The oil tank of our drilling carrier rests on two parallel rails. Design the rail; 24 a year.

Measure from the tank's rear end. The tank is 585 mm long, has a flat floor and weighs 60 kg full. Two cross ties of 40 mm square tube join the rails, centred at 25 and 497 mm, with tops level with the rails'. The rails' centre lines are 150 mm apart. Posts under the ties' positions hold up the inner rail; the outer one hangs on the ties.

The inner rail carries the larger share, 1,400 N when the machine bounces at 3 g. It passes between two bosses under the tank: the drain's edge is 35 mm from its centre line on one side, the outlet's 30 mm on the other.

Welded, painted, outdoors, with some spilt oil.

The tank needs a flat, level seat along its whole length. I use 40 x 40 x 3 mm tube in S235, sawn square to 590 mm, so the tank's 585 mm are supported from end to end.

The ties are 40 mm high, so a rail of the same height is flush with them above and below. At 40 mm wide it passes the drain boss by 15 mm and the outlet boss by 10 mm.

Taking the inner rail's 1,400 N as spread evenly, the 472 mm between its posts sees at most about 66 N m, which is 14 MPa on a modulus of 4,860 mm³, rounded corners allowed for. Mild steel does that easily.

Nothing is drilled, since the tank is bolted to the ties. The same length therefore serves as inner and outer rail.

The model, in build123d:

```python
"""Shelf rail, drawn on end: z = 0 is at the tank's rear end, and z runs forward along the rail."""

import math
from collections import namedtuple
from build123d import *

Z = Vector(0, 0, 1)
Sawn = namedtuple("Sawn", "section length start end holes", defaults=((0, 0), (0, 0), ()))


def sin(degrees):
    return math.sin(math.radians(degrees))


def cos(degrees):
    return math.cos(math.radians(degrees))


def box_tube(w, h, wall):
    return {"type": "box", "w": w, "h": h, "wall": wall, "r": wall + 1}


RAIL = 40
RAIL_TUBE = box_tube(RAIL, RAIL, 3)
SHELF_X = (-425, 165)


def at(origin, z=Z, x=None):
    """The place whose own z, and x, point these ways."""
    return Plane(origin, x_dir=x, z_dir=z).location


def rod(start, end, d, mode=Mode.ADD):
    run = Vector(end) - Vector(start)
    with Locations(at(start, run)):
        Cylinder(d / 2, run.length, align=(Align.CENTER, Align.CENTER, Align.MIN), mode=mode)


def tap_drill(d, pitch):
    """The stock drill for a thread."""
    return round(d - pitch, 1) if d - pitch <= 13 else math.ceil(2 * (d - pitch)) / 2


def drill(holes):
    for hole in holes:
        start, way = Vector(hole.at), Vector(hole.along)
        rod(start, start + way * hole.depth, hole.d, Mode.SUBTRACT)
        if hole.blind:
            core = tap_drill(hole.d, hole.pitch) if hole.pitch else hole.d
            floor = start + way * (hole.depth + 3 * hole.pitch)
            rod(start, floor, core, Mode.SUBTRACT)
            add(Solid.make_cone(core / 2, 0, 0.3 * core, Plane(floor, z_dir=way)), mode=Mode.SUBTRACT)


def section_of(stock):
    with BuildSketch() as section:
        if stock["type"] in ("round", "tube"):
            Circle(stock["d"] / 2)
            if "wall" in stock:
                Circle(stock["d"] / 2 - stock["wall"], mode=Mode.SUBTRACT)
        elif stock["type"] == "rect":
            Rectangle(stock["w"], stock["h"])
        else:
            RectangleRounded(stock["w"], stock["h"], stock["r"])
            RectangleRounded(stock["w"] - 2 * stock["wall"], stock["h"] - 2 * stock["wall"], stock["r"] - stock["wall"], mode=Mode.SUBTRACT)
    return section.sketch


SHELF_RAIL = Sawn(RAIL_TUBE, SHELF_X[1] - SHELF_X[0])
cut = SHELF_RAIL
flat = None

spare = 100
with BuildPart() as piece:
    extrude(Pos(0, 0, -spare) * section_of(cut.section), amount=cut.length + 2 * spare)
    for z, (mitre, bevel), keep in ((0, cut.start, Keep.TOP), (cut.length, cut.end, Keep.BOTTOM)):
        split(bisect_by=Plane((0, 0, z), z_dir=(-sin(mitre) / cos(mitre), -sin(bevel) / cos(bevel), 1)), keep=keep)
    drill(cut.holes)
    if flat:
        split(bisect_by=Plane.YZ.offset(flat), keep=Keep.BOTTOM)

result = piece.part
```
